Bearing housing for the joints of a palletizing arm; 500 a year. Datum: pin axis, and the joint's middle plane z = 0.
- Bearings: two taper roller bearings 30 x 55 x 17, back to back. The cups' inner faces lie at z = ±35.
- Between the cones runs a spacer 43 in diameter, which must pass through.
- Seals: 40 x 55 x 7, from z = 54 to 61 on each side.
- The part is welded into a pair of arm plates, which lie at z = ±35 to ±45 in some joints and ±55 to ±60 in others.
- Room: fork faces at z = ±72; 88 across inside the narrowest arm end.
- Load: up to 15 kN across the pin, swinging back and forth.
- Grease enters between the bearings through an M6 nipple. Where the arm closes round the part, an 18 mm hole in its wall at z = 0 makes room for the nipple and the grease gun.
- Dusty hall, painted arm.

One housing has to serve every joint, survive welding and still hold two bearings in line. I turn it from thick S355 tube, which welds well, and bore the seats only after welding, when the heat has done its bending.

The outside is 76 mm. That leaves a 10.5 mm wall round the 55 mm seats and fits the 88 mm room. The length is 124 mm: each end lies 1 mm outside its seal and 10 mm from the fork.

Both seats are bored 0.03 mm under 55, so the cups stay put as the load swings. They end at shoulders at z = ±35, where the bore drops to 47 mm. The shoulders set the cups' distance, and the 43 mm spacer passes with 2 mm all round. The same bore serves the seals, so each end needs one diameter only.

A single M6 hole in the middle feeds grease to both bearings.

CAD program (CadQuery, mm):

```python
"""Pivot hub. Welded into forearm and coupler; its seats are bored afterwards."""

import cadquery as cq

SNUG = 0.03
LEAD_IN = 0.5
HUB_D, HUB_HALF, HUB_BORE = 76, 62, 47
TAPER_OD = 55
CUP_Z = 35

cup = (
    cq.Workplane("XY")
    .workplane(offset=CUP_Z)
    .circle((TAPER_OD - SNUG) / 2)
    .extrude(HUB_HALF - CUP_Z)
)
nipple = cq.Workplane("XZ").circle(6 / 2).extrude(-HUB_D)

hub = (
    cq.Workplane("XY")
    .circle(HUB_D / 2)
    .circle(HUB_BORE / 2)
    .extrude(HUB_HALF, both=True)
    .cut(cup)
    .cut(cup.mirror("XY"))
)
hub = hub.faces("<Z or >Z").edges(cq.selectors.RadiusNthSelector(0)).chamfer(1)
hub = hub.faces("<Z or >Z").edges(cq.selectors.RadiusNthSelector(-1)).chamfer(LEAD_IN)
hub = hub.cut(nipple)  # for the grease nipple

result = hub
```
